The tool flange of a robot arm turns in a slim crossed roller bearing. The bearing needs a firm shoulder behind it, and the cast housing can't offer one.

- The housing's bore is 82 mm and ends at a step, behind which it narrows to 74 mm. The step can't be made narrower: a bevel gear 73 mm across has to pass it.
- The bearing is 76 mm outside. The back of its outer ring, about 71 mm inside, lies 2 mm in front of the step.
- The gear's hub, 65 mm across, turns in the middle.
- The outer ring is clamped with about 13 kN.
- The bearing's position sets the mesh of the bevel gears, so it must sit true.
- Oil on all sides. 600 a year.

Without this part the bearing would rest on the outermost 1 mm of its ring, where its corner is already rounded off. A loose flat ring, which sits round the gear's hub and goes in together with it, bridges the gap.

Outside it measures 81.8 mm, with 0.1 mm of play all round in the bore, and rests on almost 4 mm of the step. Its hole of 70.5 mm supports the whole width of the bearing's outer ring and stays 2.75 mm clear of the turning hub.

At 2 mm it is thin, but the force has a short lever. 13 kN round a circle of 75 mm is 55 N/mm, and with 2.2 mm of lever that bends the ring with about 180 MPa at most. S355 bears it.

The blank is laser-cut from plate. Both faces are then ground parallel, because any error in thickness would tilt the bearing and shift the gear mesh.

The model, in CadQuery:

```python
"""J6 backing ring."""

import cadquery as cq

BACKING_THICKNESS = 2  # ground on both faces, to 0.01

# the J6 bearing's shoulder, for the bevel gear must pass the housing's own
result = cq.Workplane("XY").circle(40.9).circle(70.5 / 2).extrude(BACKING_THICKNESS)
```
